A robot hand rolls on two ball bearings at its wrist, and its cords run through the middle. This part links the hand's gear wheel to those bearings. Distances run rearward from the floor of the wheel's recess.

- The recess is 17.8 mm wide and 4.9 mm deep. The wheel has four holes for M2 screws, at 4.8 mm to each side and 3.6 mm above and below the axis.
- Two 6802 bearings, 15 mm bore, lie at 5.3 to 10.3 mm and 11.3 to 16.3 mm. Their inner rings measure 17.9 mm outside.
- An M15 × 0.5 nut, 2.5 mm long, draws the inner rings together from behind.
- Two 0.8 mm cords and a 1.6 mm lead pass along the axis. The wheel's own bore is 7.5 mm.
- The cords press the wheel rearward with up to 250 N, and the hand and its load bend the joint with 0.8 N m.
- 40 a year; there must be no play.

Freedom from play depends on the bearing seat and thread sharing one axis. I turn both in one chucking, together with the bore, from aluminium 6061-T6. The front is then faced and tapped.

The seat is 15.006 mm, a light press in the bearings. The last 3.5 mm carries the M15 × 0.5 thread, and the part ends flush with the nut at 18.8 mm.

In front is a 17.6 mm collar, 5.3 mm long. It fits the wheel's recess with 0.1 mm a side and bears on the front bearing's inner ring alone, so the cords' 250 N goes straight into that ring. The collar also gives the four M2 threads their depth; in the 15 mm seat only 0.5 mm would remain outside them.

The 7.5 mm bore continues the wheel's, and its edges are chamfered 0.4 mm to spare cords and lead.

The part in CadQuery (millimetres):

```python
"""Wrist hub. Screwed into the gear; the closing lines and the sensor's lead run through it.
x runs rearward along the axis, and the floor of the wheel's recess lies at x = 3.2."""

import cadquery as cq

HUB_D, HUB_BORE, HUB_X, HUB_COLLAR, HUB_CHAMFER = 15.006, 7.5, (3.2, 22), 17.6, 0.4  # k5 in the bearings
HUB_SCREWS = [(y, z) for y in (-4.8, 4.8) for z in (-3.6, 3.6)]
HUB_TAP = (4.2, 5)
CAP_X = 8.5

(front, rear), r, bore, collar, c = HUB_X, HUB_D / 2, HUB_BORE / 2, HUB_COLLAR / 2, HUB_CHAMFER
hub = (
    cq.Workplane("XZ")
    .polyline([(front + c, bore), (front, bore + c), (front, collar - c), (front + c, collar), (CAP_X, collar), (CAP_X, r),
               (rear - c, r), (rear, r - c), (rear, bore + c), (rear - c, bore)])
    .close()
    .revolve(360, (0, 0, 0), (1, 0, 0))
)
for d, depth in zip((2, 1.6), HUB_TAP):
    hub = hub.cut(cq.Workplane("YZ", origin=(front, 0, 0)).pushPoints(HUB_SCREWS).circle(d / 2).extrude(depth))

result = hub
```
